Opposite its drive, a robot's waist joint turns on a ball bearing. This part hangs the moving plate on that bearing and ends the joint's travel. The datum is the axis at the part's inner face.

- Bearing 6005 (25 × 47 × 12 mm) on a fixed journal, from 0 to 12 mm outward.
- Fixed upright: 2 mm inside the inner face.
- Moving plate: its face lies 110 mm from the axis. M8 screws come through it at ±22 mm, 7.5 mm outward.
- Stop pins, 16 mm, on a 60 mm radius and reaching 15 mm outward. From the line pointing away from the plate they stand at 25.5° one way and 65.5° the other way in one joint, and at 50.5° each way in the other.
- Travel: −5 to 45°, and ±30°; it must stop 1° later.
- Loads: 2.8 kN radial; 330 Nm driven against a pin.
- 10 a year, for both joints alike.

One shape has to serve both joints, so the stop is a tail on the centre line and the pins set the ranges. Contact 1° past the travel gives a tail 24 mm wide.

At 330 Nm a pin pushes with 330 / 0.0566 = 5.8 kN. The tail leaves the round body about 24 mm nearer the axis. There, 24 × 15 mm of metal sees about 96 MPa. Fillets of 10 mm ease that corner.

The same moment pulls about 5.5 kN on one M8 screw. Strong 7075-T6 suits those threads, which are 24 mm deep in the edge.

The body is milled from 15 mm plate. That holds the 12 mm bearing in a press seat and leaves a 3 mm lip behind it. Round the bearing stand 11.5 mm of metal. A 36 mm hole lightens the web.

The part in build123d (millimetres):

```python
"""Idler cheek."""

from build123d import *

BEARINGS = {"6804": (20, 32, 7, 23.8), "6806": (30, 42, 7, 33.8), "6005": (25, 47, 12, 32)}  # bore, outside, width, outside of the inner ring
PRESS = 0.02
LEAD_IN = 0.5
CHEEK_H = 110
WAIST_T = 15
IDLER_W = 70
IDLER_BOLTS = (-22, 22)
END_PIN_R = 60
TAIL_W = 24
DOWEL_D = 6
DOWEL_L = 20
UP, DOWN = (Align.CENTER, Align.CENTER, Align.MIN), (Align.CENTER, Align.CENTER, Align.MAX)
X = Vector(1, 0, 0)
Z = Vector(0, 0, 1)


def spot(point, way, across=None):
    """A place at the point, whose z points this way."""
    return Plane(point, x_dir=across, z_dir=way).location


def holes(places, d, depth):
    """Holes that go in against each place's z."""
    with Locations(*places):
        Cylinder(d / 2, depth, align=DOWN, mode=Mode.SUBTRACT)


def seat(place, d, depth):
    """A bore with a lead-in."""
    holes([place], d, depth)
    with Locations(place):
        Cone(d / 2, d / 2 + LEAD_IN, LEAD_IN, align=DOWN, mode=Mode.SUBTRACT)


def upright(radius, width, reach):
    """The outline of an upright: round about the axis, and as wide as this at its edge, which lies at +x."""
    return Face(Wire([Edge.make_three_point_arc((0, radius), (-radius, 0), (0, -radius)),
                      *Wire.make_polygon([(0, -radius), (reach, -width / 2), (reach, width / 2), (0, radius)], close=False).edges()]))


def edge_holes(reach, z, bolts, dowels=()):
    holes([spot((reach, y, z), X) for y in bolts], 8, 24)
    if dowels:
        depth = DOWEL_L / 2 + 4
        holes([spot((reach, y, z), X) for y in dowels], DOWEL_D - PRESS, depth)
        with Locations(*[spot((reach - depth, y, z), -X) for y in dowels]):  # the drill's point
            Cone(DOWEL_D / 2 - 0.1, 0, 0.29 * DOWEL_D, align=UP, mode=Mode.SUBTRACT)


_, outside, width, _ = BEARINGS["6005"]
with BuildPart() as cheek:
    with BuildSketch():
        add(upright(IDLER_W / 2, IDLER_W, CHEEK_H))
        SlotCenterPoint((-END_PIN_R / 2, 0), (-END_PIN_R, 0), TAIL_W)
        fillet(vertices().filter_by(lambda v: -IDLER_W / 2 < v.X < -1), 10)
    extrude(amount=WAIST_T, dir=Z)
    seat(spot((0, 0, 0), -Z), outside - PRESS, width)
    holes([Pos(0, 0, WAIST_T)], outside - 5, WAIST_T)
    holes([Pos(58, 0, WAIST_T)], 36, WAIST_T)
    edge_holes(CHEEK_H, WAIST_T / 2, IDLER_BOLTS)

result = cheek.part
```
